- Spindle of the hand valve that lets air back into a 2 litre vacuum chamber. It must seal when shut and open fully within three turns.
- It works in a brass body. Datum: back of the front panel; distances run to the rear unless noted.
- Body: M10 x 0.5 thread from 9 mm in front to 2 behind; 7 mm bore for an O-ring of 4.5 x 1.5 from 8 to 18; air inlet from 18.4 to 22.6, in a 6.8 mm bore; 3 mm seat with a sharp mouth at 24.
- A 3 mm stop screw crosses at 4 mm; its tip ends 2 mm from the axis.
- The air then passes a 2.5 mm hole into the chamber.
- Knob: push fit on a 6 mm shaft with a flat 1.5 mm from the axis, socket 12 deep, starting 10 mm in front.
- Torque: an estimated 0.1 N m. Room air, vacuum grease.
- 200 a year.

Venting needs a quick opening, not fine control, so the point is a blunt cone, 30° to the axis. It shuts on the seat's sharp mouth along a narrow line. Each turn of the 0.5 mm thread opens 0.5 x sin 30° = 0.25 mm.

Three turns lift it 1.5 mm. The ring-shaped gap is then about 6 mm², more than the 4.9 mm² of the 2.5 mm hole beyond, so further turns would gain little. The stop screw sets this limit: it stands in a 3.6 mm waist, whose rear shoulder meets it after 1.5 mm. The spindle therefore can't be unscrewed under vacuum.

The O-ring's groove is 4.6 mm across, which squeezes the 1.5 mm cord to 1.2, or by 20%. It lies at 14 mm when shut and stays in its bore when open. Behind it a 4.15 mm neck leaves the inlet free.

All but the knob's flat is round, so it is turned from 303 stainless, which machines easily and doesn't rust. In the waist, 0.1 N m gives 16 x 100 / (π x 3.6³) = 11 MPa.

CAD program (build123d, mm):

```python
"""Air spindle."""

import math
from build123d import *

PANEL_T = 2.5
VALVE_NOSE = (14, 9)
VALVE_SEAT = 24
SPINDLE_THREAD, SPINDLE_PITCH, SHAFT_D, SHAFT_FLAT = 10, 0.5, 6, 1.5
SEAT_D = 3
SPINDLE_SEAL = -14
KNOB_SOCKET = 12
SPINDLE_STOP = -4
AIR_TURNS = 3
VALVE_TAP = -2
SEAL_BORE = 7
VALVE_KNOB_GAP = 7.5
SPINDLE_THREADED, SPINDLE_END = (VALVE_TAP + 1, VALVE_NOSE[1]), PANEL_T + VALVE_KNOB_GAP + KNOB_SOCKET
SPINDLE_RING = (4.5, 1.5)
GROOVE = {3.5: (2.1, 5.4), 2.5: (2.15, 3), 2: (1.5, 2.7), 1.5: (1.2, 2)}  # depth and width by cord


def turned(*points):
    """The half section (radius, z) of a round piece."""
    with BuildSketch(Plane.XZ) as section:
        Polygon(*points, align=None)
    return section.sketch


def annulus(outside, bore, z=0):
    with BuildSketch(Plane.XY.offset(z)) as ring:
        Circle(outside / 2)
        Circle(bore / 2, mode=Mode.SUBTRACT)
    return ring.sketch


def oblong(u, v, radius=0, on=Plane.XY):
    """A rectangle from u[0] to u[1] and from v[0] to v[1]."""
    with BuildSketch(on) as outline:
        with Locations((sum(u) / 2, sum(v) / 2)):
            Rectangle(u[1] - u[0], v[1] - v[0])
        if radius:
            fillet(outline.vertices(), radius)
    return outline.sketch


def about(size, middle=0):
    return middle - size / 2, middle + size / 2


def spindle(point, turns):
    """Drawn shut, with z = 0 on the back of the front panel and z running forward, so distances to the rear are negative: "point" is its outline from the tip to the neck. The stop screw stands in its waist."""
    neck, waist, land, thread = point[-1][0], 1.8, SEAL_BORE / 2 - 0.05, SPINDLE_THREAD / 2
    (depth, width), (start, top), stop = GROOVE[SPINDLE_RING[1]], SPINDLE_THREADED, SPINDLE_STOP - 1.5 - turns * SPINDLE_PITCH
    with BuildPart() as part:
        revolve(turned((0, point[0][1]), *point, (neck, -17), (land - 0.5, -17), (land, -16.5), (land, stop), (waist, stop), (waist, start),
                       (thread - 0.6, start), (thread, start + 0.6), (thread, top - 0.6), (thread - 0.6, top),
                       (SHAFT_D / 2, top), (SHAFT_D / 2, SPINDLE_END - 0.5), (SHAFT_D / 2 - 0.5, SPINDLE_END), (0, SPINDLE_END)))
        extrude(annulus(SPINDLE_THREAD, SEAL_BORE - 2 * depth, SPINDLE_SEAL), width / 2, both=True, mode=Mode.SUBTRACT)
        extrude(oblong(about(SHAFT_D), (-SHAFT_D, -SHAFT_FLAT), on=Plane.XY.offset(SPINDLE_END)), -KNOB_SOCKET - 0.5, mode=Mode.SUBTRACT)  # flat for the knob
    return part.part


slope = math.tan(math.radians(30))

result = spindle([(SEAT_D / 2 + rise * slope, rise - VALVE_SEAT) for rise in (-1, 1)], AIR_TURNS)
```
